This part, 2,000 a year, carries a bench station's power units, bonds them to earth and holds up a screen head that a hand may load with 100 N at x 111 (x from the rear face, y from the centreline, z from the bench). It rests on base bosses at z 17 (x 32 and 225, y ±46) and takes a 0.5 kg supply (M3 at x 101 and 205, y 10 and 50) and a circuit board at z 25 (x 50, y -54 and -8; x 157, y -51 and -11). In the column, free from x 3 to 27, it meets moulded shells at x 16.5 (M3, y ±55, z 85 and 100), the screen's bracket (y ±46 and ±60, z 140) and a rear cover (y ±47, z 50 and 118), while a power inlet 54 wide reaches x 30 at z 51.5.

One sheet, bent up from floor to legs, gives a continuous earth path and roots the legs in the floor without a joint. It is 2 mm galvanised steel, laser-cut and bent.

The load stands 95 mm ahead of the legs: 9,500 N·mm, or 4,750 each. A flat leg 34 wide, less a 4.2 hole, would see about 240 MPa, over a yield of about 220. A 10 mm flange on each outer edge brings that to about 90 MPa. The flange stops at z 30, and the leg flares into it with an 8 mm radius. Without the shells' help the flare would see about 250 MPa, over the yield, so it needs a load test.

The legs stand 76 apart, so the inlet passes between them. The legs' holes to deck, liner and bracket are 4.2 for M3, to take up scatter in shells and bends. The cover's nuts and the board's standoffs are clinched in, as is an M4 earth stud.

The part in build123d (millimetres):

```python
"""Chassis. A floor for the power parts, bent up into two flanged legs that stiffen the column"""

from build123d import *

HALF = 80
CLEAR_D = 3.4
CORNER_R = 3
CLINCH_D = 4.2
CHASSIS_T, CHASSIS_R, FLARE_R = 2, 2, 8
LEG_HOLE_D = 4.2  # wide enough to take up the scatter of the shells and bends
FLOOR_Z, FLOOR_END, CHASSIS_HALF = 17, 232, 60
LEG_X, LEG_Y, CROTCH_Z, LEG_TOP, FLANGE, FLANGE_Z = 14.5, 38, 29, 145, 10, 30
LEG_FACE, LEG_EDGE = LEG_X + CHASSIS_T, CHASSIS_HALF + FLARE_R
STAY_Y, STAY_ZS = 55, (85, 100)
TIE_SLOT, TIE_PITCH, LEG_TIES, FLOOR_TIE = (2.5, 5), 7, [(-43, 68), (-43, 104)], (64, 40)
STUD_AT = (46, 50)
STUD_D = 4
TAIL_Z = 134
SUPPLY_AT = (153, 30)
REGULATOR_AT = (110, -31)
REGULATOR_POST = 8
SINK_X = 47
SINK_YS = (-20, 20)
REGULATOR_HOLES = [(-60, -23), (-60, 23), *[(SINK_X, y) for y in SINK_YS]]
UP, DOWN, FORE, AFT, SIDES = (0, 0, 1), (0, 0, -1), (1, 0, 0), (-1, 0, 0), (-1, 1)


def seats(way, points):
    """Places whose z axis points the given way: for a screw, from the joint face toward its head."""
    return [Location(p, (0, {UP: 0, DOWN: 180, FORE: 90, AFT: -90}[way], 0)) for p in points]


SUPPLY_PLACE = Pos(*SUPPLY_AT, FLOOR_Z + CHASSIS_T)
REGULATOR_PLACE = Pos(*REGULATOR_AT, FLOOR_Z + REGULATOR_POST)
CHASSIS_SEATS = seats(UP, [(x, s * 46, FLOOR_Z) for x in (32, 225) for s in SIDES])
TAIL_SEATS = seats(AFT, [(LEG_FACE, s * y, TAIL_Z + 6) for y in (46, 60) for s in SIDES])
STAY_SEATS = seats(AFT, [(LEG_FACE, s * STAY_Y, z) for z in STAY_ZS for s in SIDES])  # the legs splint the column across its seam
COVER_SEATS = seats(AFT, [(LEG_X, s * 47, z) for z in (50, 118) for s in SIDES])
SUPPLY_HOLES = [(x, y) for x in (-52, 52) for y in (-20, 20)]
SUPPLY_SEATS = [SUPPLY_PLACE * p for p in seats(DOWN, [(x, y, 0) for x, y in SUPPLY_HOLES])]
REGULATOR_SEATS = [REGULATOR_PLACE * Pos(p) for p in REGULATOR_HOLES]


def outline(corners):
    """A polygon; a corner with a third number is rounded to that radius."""
    with BuildSketch() as shape:
        Polygon(*dict.fromkeys(c[:2] for c in corners), align=None)
        for x, y, radius in (c for c in corners if len(c) == 3):
            fillet(shape.vertices().sort_by_distance((x, y))[0], radius)
    return shape.sketch


def across(corners, half=150, grow=0):
    """A side outline drawn out to both sides."""
    with BuildPart() as prism:
        with BuildSketch(Plane.XZ):
            add(outline(corners))
            if grow:
                offset(amount=grow, kind=Kind.INTERSECTION)
        extrude(amount=half, both=True)
    return prism.part


face, top, outer = LEG_FACE, FLOOR_Z + CHASSIS_T, CHASSIS_R + CHASSIS_T
with BuildPart() as chassis:
    with BuildSketch(Plane.XY.offset(FLANGE_Z)), Locations((face, LEG_EDGE)):
        add(outline([(0, -1), (0, outer, outer), (-FLANGE, outer), (-FLANGE, CHASSIS_R),
                     (-CHASSIS_T, CHASSIS_R, CHASSIS_R), (-CHASSIS_T, -1)]))
    extrude(amount=LEG_TOP - FLANGE_Z)
    mirror(about=Plane.XZ)
    add(across([(LEG_X, FLOOR_Z, outer), (FLOOR_END, FLOOR_Z), (FLOOR_END, top), (face, top, CHASSIS_R),
                (face, LEG_TOP), (LEG_X, LEG_TOP)], LEG_EDGE))
    with BuildSketch(Plane.YZ):  # each leg flares from the floor to its flange, so that the flange ends at no notch
        add(outline([(CHASSIS_HALF, 0), (HALF, 0), (HALF, FLANGE_Z), (CHASSIS_HALF, FLANGE_Z, FLARE_R)]))
        mirror(about=Plane.YZ)
    extrude(amount=FLOOR_END, mode=Mode.SUBTRACT)
    with BuildSketch(Plane.YZ.offset(LEG_X)):
        with Locations((0, LEG_TOP)):
            RectangleRounded(2 * LEG_Y, 2 * (LEG_TOP - CROTCH_Z), CORNER_R)
        with Locations(LEG_TIES):
            Rectangle(*TIE_SLOT)
    with BuildSketch(Plane((*FLOOR_TIE, FLOOR_Z))), GridLocations(0, TIE_PITCH, 1, 2):
        Rectangle(*TIE_SLOT, rotation=90)
    extrude(amount=CHASSIS_T, mode=Mode.SUBTRACT)
    tips = chassis.edges().filter_by(Axis.X).group_by(Axis.Z)[-1].filter_by_position(Axis.Y, -LEG_Y - 1, LEG_Y + 1)
    fillet(tips + chassis.edges().filter_by(Axis.Z).group_by(Axis.X)[-1], CORNER_R)
    with Locations(CHASSIS_SEATS + SUPPLY_SEATS):
        Cylinder(CLEAR_D / 2, 4 * CHASSIS_T, mode=Mode.SUBTRACT)
    with Locations(TAIL_SEATS + STAY_SEATS):
        Cylinder(LEG_HOLE_D / 2, 4 * CHASSIS_T, mode=Mode.SUBTRACT)
    with Locations(COVER_SEATS + REGULATOR_SEATS):
        Cylinder(CLINCH_D / 2, 3 * REGULATOR_POST, mode=Mode.SUBTRACT)
    with Locations((*STUD_AT, FLOOR_Z)):
        Cylinder(STUD_D / 2, 4 * CHASSIS_T, mode=Mode.SUBTRACT)

result = chassis.part
```
